We need the body that holds the winding of a wind turbine alternator and passes its torque to a fixed hub. Dimensions run from the shaft axis and the winding's mid-plane.

- Fifteen wedge coils, 12 mm thick, at 24° steps from 0°, radius 69.6 to 146.5 mm, 2 mm apart, with open eyes. Their soldered ends reach in to radius 52 mm.
- Three 6 mm lead splices, mouths at radius 48 mm, at 0° and ±9°. The leads enter the hub at 0°.
- Hub: 70 mm barrel, and six 10 mm steel bushes at radius 44 mm, the first at 30°.
- A 0.5 mm glass laminate skin covers each face. Flange and clamp ring grip the skins at ±6.5 mm.
- Magnets turn beyond ±8 mm, their shell beyond radius 150 mm.

Braking gives up to 330 N·m, by estimate. The winding reaches about 115 °C. Quantity: 600 a year.

Torque must leave fifteen coils that stand 2 mm apart in a moving magnetic field. Metal between them would carry eddy currents, so I cast epoxy round the finished winding. Vacuum draws the air from the narrow gaps, and a glass point of 150 °C leaves 35 °C in hand.

The 13 mm grip less two skins leaves 12 mm, so the coils come flush and the skins insulate them. Radius 148.5 mm puts 2 mm of resin outside the coils, 1.5 mm short of the shell.

Pegs in the mould locate the coils by their eyes, which are potted later.

Six 10.4 mm holes leave 0.2 mm round each bush for adhesive. Each carries 330 / 0.044 / 6 = 1,250 N, or 10.4 MPa on 10 × 12 mm of resin.

A 24 mm notch between two bush holes, 4.8 mm from each, ends 50 mm out and bares the splice mouths.

The model, in build123d:

```python
"""Stator disc. The mould's pegs locate the coils by their eyes, which are potted when the first skin is on."""

from math import asin, degrees, radians, sin
from build123d import *

COILS, COIL_R, COIL_T, COIL_LEG, COIL_GAP, EYE_CORNER = 15, 146.5, 12, 15, 2, 2
END_D, END_Y, END_Z, END_BEND = 2, 3, 1, 2  # a coil's own ends in glass sleeving: the start at -y and +z, the finish opposite
ROOT_R, LAP_R, LAP_L, LAP_SUNK = 71, 66, 12, 0.03  # the ends leave the nose, and are joined clear of the turns
LANE = 4.2  # a finish moves outward by one lane at each nose that it passes
STAR_W, STAR_T, STAR_OVER = 4, 1.5, 14
SPLICE_D, SPLICE_L, SPLICE_GRIP, SPLICE_R, SPLICE_Z, SPLICE_PITCH = 6, 10, 4, 48, -2, 9  # the pitch in degrees
DISC_R = 148.5
NOTCH_W = 24
NOTCH_R = 50
NOTCH_CORNER = 3.5
BARREL_R = 35
DISC_PLAY = 0.35
CLAMP_SCREWS = 6
CLAMP_SCREW_R = 44
BUSH_D = 10
BUSH_PLAY = 0.4
COIL_PITCH = 360 / COILS
CLAMP_HOLES = PolarLocations(CLAMP_SCREW_R, CLAMP_SCREWS, 180 / CLAMP_SCREWS).locations


def turned(points):
    """Revolves an outline of (radius, z) about the axis."""
    with BuildPart() as body:
        with BuildSketch(Plane.XZ):
            Polygon(*points, align=None)
        revolve(axis=Axis.Z)
    return body.part


def plate(outside, bore, holes, hole_d):
    """The outline of a flat ring with its screw holes."""
    with BuildSketch() as outline:
        Circle(outside)
        Circle(bore, mode=Mode.SUBTRACT)
        with Locations(holes):
            Circle(hole_d / 2, mode=Mode.SUBTRACT)
    return outline.sketch


def coil_outline(build):
    """The wedge that the winding fills at this build; 0 gives the eye."""
    half_angle = radians(COIL_PITCH / 2)
    inset, radius = COIL_LEG + EYE_CORNER + COIL_GAP / 2, COIL_R - COIL_LEG - EYE_CORNER
    apex, corner = (inset / sin(half_angle), 0), degrees(half_angle - asin(inset / radius))
    with BuildSketch() as outline:
        with BuildLine():
            arc = CenterArc((0, 0), radius, -corner, 2 * corner)
            Polyline(arc @ 1, apex, arc @ 0)
        make_face()
        offset(amount=EYE_CORNER + build)
    return outline.sketch


def about_axis(angle, *point):
    return Vector(*point).rotate(Axis.Z, angle)


def wound_coil(*finish):
    """Wound outward from the middle of its wire, as two halves of four rows, so that both ends lie outside and none crosses a face."""
    outline = coil_outline(COIL_LEG) - coil_outline(0)  # the room that the turns fill
    start = [(ROOT_R, -END_Y, END_Z), (LAP_R, -END_Y, END_Z), (LAP_R, -END_Y - LAP_L, END_Z)]
    with BuildPart() as body:
        extrude(outline, amount=COIL_T / 2, both=True)
        for end in (start, [(ROOT_R, END_Y, -END_Z), *finish]):
            with BuildLine() as path:
                FilletPolyline(*end, radius=END_BEND)
            with BuildSketch(Plane(end[0], z_dir=(1, 0, 0))):
                Circle(END_D / 2)
            sweep(path=path.wire())
    return body.part


def make_coil():
    """Its finish passes over the finishes of two coils, and lies on the start of the third, to which it is soldered."""
    level = END_Z + END_D - LAP_SUNK
    passing = [about_axis(n * COIL_PITCH, LAP_R - (3 - n) * LANE, 0, level) for n in (1, 2)]
    lap = [about_axis(3 * COIL_PITCH, LAP_R, -END_Y - back, level) for back in (LAP_L + END_BEND, 2 * END_BEND)]
    return wound_coil((LAP_R - 3 * LANE, END_Y, -END_Z), *passing, *lap)


def lead_coil(side):
    """The last coil of a phase: the same winding, its finish led to the lead's splice."""
    mouth = SPLICE_R + SPLICE_L
    splice = [about_axis(side * (SPLICE_PITCH - COIL_PITCH), r, 0, SPLICE_Z) for r in (mouth + END_BEND, mouth - SPLICE_GRIP)]
    return wound_coil((LAP_R - END_BEND, END_Y, -END_Z), *splice)


def make_star_link():
    """A strip bent on edge, soldered on the starts of the three first coils."""
    with BuildPart() as body:
        with BuildSketch(Plane.XZ), Locations((LAP_R, 0)):
            Rectangle(STAR_W, STAR_T)
        revolve(axis=Axis.Z, revolution_arc=2 * COIL_PITCH + STAR_OVER)
    return body.part


def make_lead_splice():
    """Bought: a crimp sleeve in its shrink tube, which also covers the end of the lead's insulation."""
    floor = SPLICE_L - SPLICE_GRIP
    return turned([(0, 0), (SPLICE_D / 2, 0), (SPLICE_D / 2, SPLICE_L), (END_D / 2, SPLICE_L), (END_D / 2, floor), (0, floor)])


COIL_PLACES = [Rot(0, 0, (n + 2) * COIL_PITCH) for n in range(COILS)]
SPLICE_PLACES = [Rot(0, 0, side * SPLICE_PITCH) * Pos(SPLICE_R, 0, SPLICE_Z) * Rot(0, 90, 0) for side in (-1, 0, 1)]
STAR_PLACE = COIL_PLACES[0] * Rot(0, 0, -STAR_OVER) * Pos(0, 0, END_Z - LAP_SUNK + (END_D + STAR_T) / 2)


def winding():
    """All that is cast into the stator disc."""
    coils = [make_coil()] * (COILS - 3) + [lead_coil(side) for side in (-1, 0, 1)]
    pieces = [*coils, make_star_link(), *[make_lead_splice()] * 3]
    return [place * piece for place, piece in zip([*COIL_PLACES, STAR_PLACE, *SPLICE_PLACES], pieces)]


def stator_outline():
    """The notch in the bore is the leads' way from their splices to the hub."""
    blank = plate(DISC_R, BARREL_R + DISC_PLAY, CLAMP_HOLES, BUSH_D + BUSH_PLAY)
    with BuildSketch() as outline:
        add(blank)
        RectangleRounded(NOTCH_R, NOTCH_W, NOTCH_CORNER, align=(Align.MIN, Align.CENTER), mode=Mode.SUBTRACT)
    return outline.sketch


# The resin is a quartz-filled class H epoxy, oven cured to a glass point of 150 C; the winding reaches 115 C
outline, eye, copper = stator_outline(), coil_outline(1), winding()
with BuildPart() as body:
    with BuildSketch():
        add(outline)
        with Locations(COIL_PLACES):
            add(eye, mode=Mode.SUBTRACT)
    extrude(amount=COIL_T / 2, both=True)
    add(copper, mode=Mode.SUBTRACT)

result = body.part
```
